In a floor-drying robot the squeegee is raised and lowered by links and must stay level. Design the carrier between links, lift and squeegee arm. Datum: x from the middle, y from the drive axle toward the tail, z from the ground, in mm.

- Links: two on each side, on M6 pivots at y 133, z 168 and 220. They run against faces at x ±96.
- Lift: a 6 mm pin at y 133, z 110, held in two 4 mm lugs that stand on the carrier.
- Squeegee arm: swings under a flat face at z 84, about an M6 pivot at x 0, y 62. Two M6 guides at x ±45, y 131 steady it.
- Weight lifted 60 N. The blades drag back with 60 N at floor level.
- A suction pipe stands behind; stay ahead of y 160.
- Wet; 1,000 a year.

Two link faces and one floor between them make a U, so this is one laser-cut blank of 4 mm mild steel with two bends.

The U is 192 mm wide outside and 44 mm deep, from y 111 to 155, which stays 5 mm inside the limit at the pipe. The legs rise to z 233, 13 mm above the upper pivots. A tapered tongue runs forward from the floor to carry the swing pivot.

Drag at floor level tries to tip the U. The lower links hold it with at most 60 × 220 / 52 = 254 N, shared by both sides. On the way there it twists the floor strip by up to 2,580 N mm at each side, about 12 MPa of shear.

The pivot holes are drilled to 6.2 mm after cutting, since their positions keep the blades level. Lugs are welded on first, then the whole is zinc plated and passivated black, a thin coat that keeps the pivot faces flat.

CAD program (build123d, mm):

```python
"""Squeegee cradle."""

import math
from build123d import *

SWING_Y = 62
PLATE = 4
PIVOT_HOLE = 6.2  # for the M6 end of a shoulder screw, with a lock nut behind
DECK_Z = 84
LINK_X = 96
LINKS_Z = (168, 220)
SQUEEGEE_Y = 133
CRADLE_W = 44
GUIDES = ((45, 131), (-45, 131))


def tan(degrees):
    return math.tan(math.radians(degrees))


def both(points):
    """A symmetric outline from its half at +x."""
    return [*points, *((-p[0], *p[1:]) for p in reversed(points))]


def outline(points, grow=0.0):
    """A closed outline through (u, v) or (u, v, corner radius), its sides moved outward by grow."""
    spots = [Vector(p[0], p[1]) for p in points]
    hand = math.copysign(1, sum(a.cross(b).Z for a, b in zip(spots, spots[1:] + spots[:1])))
    corners = []
    for k, p in enumerate(spots):
        a, b = (p - spots[k - 1]).normalized(), (spots[(k + 1) % len(spots)] - p).normalized()
        turn = math.atan2(a.cross(b).Z, a.dot(b))
        p += Vector(a.Y + b.Y, -a.X - b.X) * (hand * grow / (1 + a.dot(b)))
        r = points[k][2] if len(points[k]) > 2 else 0
        r = r and max(r + grow * math.copysign(1, hand * turn), 0.5)
        leg = r * math.tan(abs(turn) / 2)
        corners.append((p - a * leg, p + (b - a).normalized() * (r / math.cos(turn / 2) - r) if r else None, p + b * leg))
    edges = []
    for (start, middle, end), after in zip(corners, corners[1:] + corners[:1]):
        edges += [Edge.make_three_point_arc(start, middle, end)] if middle is not None else []
        edges += [Edge.make_line(end, after[0])] if (after[0] - end).length > 1e-6 else []
    return Wire(edges)


def profile(points, grow=0.0):
    """The outline as a face, to add to a sketch."""
    return Face(outline(points, grow))


def prism(plane, points, depth, draft=0.0, grow=0.0):
    """The outline drawn out from the plane; with draft it widens as it goes."""
    if not draft:
        return Solid.extrude(plane * profile(points, grow), plane.z_dir * depth)
    return Solid.make_loft([plane * outline(points, grow), plane.offset(depth) * outline(points, grow + abs(depth) * tan(draft))], ruled=True)


def peg(at, way, d, length, draft=0.0):
    """A boss, well or pin that starts at a point with diameter d, and widens by its draft."""
    plane = Plane(at, z_dir=way)
    return Solid.make_cone(d / 2, d / 2 + length * tan(draft), length, plane) if draft else Solid.make_cylinder(d / 2, length, plane)


def fold(line, t):
    """The section of a bent sheet: line is one face, the metal lies to its left, and each bend has the inside radius t."""
    spots, near, far = [Vector(*p) for p in line], [], []
    for k, p in enumerate(spots):
        a = (p - spots[k - 1] if k else spots[1] - p).normalized()
        b = (spots[k + 1] - p).normalized() if k + 1 < len(spots) else a
        q = p + Vector(-a.Y - b.Y, a.X + b.X) * (t / (1 + a.dot(b)))
        turn = round(a.cross(b).Z, 6)
        near.append((p.X, p.Y, turn and (2 * t if turn > 0 else t)))
        far.append((q.X, q.Y, turn and (t if turn > 0 else 2 * t)))
    return near + far[::-1]


def bore(points, way, d, depth):
    """Holes that start at the points. A tapped hole has its thread's major diameter."""
    return [peg(p, way, d, depth) for p in points]


def side_view(points, half=420):
    """An outline in y and z, drawn right across the machine."""
    return prism(Plane.YZ.offset(-half), points, 2 * half)


def front(y):
    """The plane at y, seen from the nose: u is x, v is z, and it faces forward."""
    return Plane.XZ.offset(-y)


def cradle(y):
    """The U that hangs in the four links."""
    top = LINKS_Z[1] + 13
    with BuildPart() as u:
        add(prism(front(y + CRADLE_W / 2), fold([(-LINK_X, top), (-LINK_X, DECK_Z), (LINK_X, DECK_Z), (LINK_X, top)], PLATE), CRADLE_W))
        add(side_view([(y - CRADLE_W / 2, 0), (y + CRADLE_W / 2, 0), (y + CRADLE_W / 2, top, 12), (y - CRADLE_W / 2, top, 12)]), mode=Mode.INTERSECT)
        add(bore([(-LINK_X, y, z) for z in LINKS_Z], (1, 0, 0), PIVOT_HOLE, 2 * LINK_X), mode=Mode.SUBTRACT)
    return u.part


with BuildPart() as u:
    add(cradle(SQUEEGEE_Y))
    add(prism(Plane.XY.offset(DECK_Z), both([(55, SQUEEGEE_Y - CRADLE_W / 2), (12, SWING_Y - 14, 10)]), PLATE))
    add(bore([(*p, DECK_Z) for p in ((0, SWING_Y), *GUIDES)], (0, 0, 1), PIVOT_HOLE, PLATE), mode=Mode.SUBTRACT)

result = u.part
```
